A powered leg pushes the patient's thigh forward through this shell. One per leg, 60 a year.

Datum: the thigh's axis at the cuff's mid-height, x outward, y rearward.

- The leg's spacer block meets the shell at x 83. Its face is 30 wide and 90 high, with M5 screws at y 0, 33 above and below the middle.
- A 50 mm strap runs round the outside at mid-height, under the spacer.
- Inside lies a foam pad, 130 high. Its outside has a radius of 78 mm, with a 30 mm straight on the spacer's side.
- The patient's legs can stand as close as 166 mm between their axes, and the leg must go in from the front.

The thigh weighs 10 kg; with jolts, count on 300 N rearward through its axis. Skin and clothes touch the edges.

The push comes from behind the thigh, and the fixing is at its outside. So the shell is a hook: a 30 mm flat on the spacer, then an arc of 125° round the back. It stops 48 mm inward of the axis. A full ring would reach 83 mm, and with the legs 166 mm apart the two rings would touch.

300 N at a lever of 80.5 mm bends the flat with 24 N m. On 110 x 5 mm that is 24,000 / 458 = 52 MPa, comfortable for 5052 sheet.

The shell is 110 mm high against the pad's 130, so 10 mm of foam stands beyond the metal at top and bottom. The screws are countersunk from inside, and 5 mm of sheet takes their heads fully under the pad.

Sheet is laser-cut and rolled, which needs no special tool. Tumbling breaks every edge before the powder coat.

The sheet's four corners are rounded to 10 mm in the laser's outline. Tumbling only blunts a square corner, which could still scratch skin and catch clothes. On 110 mm of height, 10 mm at top and bottom just clears the spacer's 90 mm face.

The part in CadQuery (millimetres):

```python
"""Thigh shell."""

import math
import cadquery as cq

CLEAR = {3: 3.4, 4: 4.5, 5: 5.5, 6: 6.6, 8: 9, 10: 11}


def polar(radius, angle):
    return radius * math.cos(math.radians(angle)), radius * math.sin(math.radians(angle))


CUFF_SCREWS = (-33, 33)
CUFF_SHELL_T = 5
CUFF_FLAT = 30
SHELL_ANGLE = 125
SHELL_CORNER = 10  # spares skin and clothes, and just clears the spacer's face
THIGH_CUFF = (78, 130)


def countersunk(body, size, plane, points):
    """Holes for ISO 10642 screws."""
    return body.copyWorkplane(plane).pushPoints(points).cskHole(CLEAR[size], 2.24 * size, 90)


def cuff_shell(radius, high):
    """x runs outward and y rearward; it cups the back of the leg."""
    outer, half = radius + CUFF_SHELL_T, CUFF_FLAT / 2
    shell = (
        cq.Workplane("XY", origin=(0, half, 10 - high / 2))
        .moveTo(radius, -CUFF_FLAT)
        .lineTo(outer, -CUFF_FLAT)
        .lineTo(outer, 0)
        .threePointArc(polar(outer, SHELL_ANGLE / 2), polar(outer, SHELL_ANGLE))
        .lineTo(*polar(radius, SHELL_ANGLE))
        .threePointArc(polar(radius, SHELL_ANGLE / 2), (radius, 0))
        .close()
        .extrude(high - 20)
    )
    # the edges through the sheet at its four corners
    shell = shell.edges().filter(lambda e: e.Length() < CUFF_SHELL_T + 0.01).fillet(SHELL_CORNER)
    inside = cq.Workplane("ZY", origin=(radius, 0, 0))  # points are (z, y)
    return countersunk(shell, 5, inside, [(z, 0) for z in CUFF_SCREWS])


result = cuff_shell(*THIGH_CUFF)
```
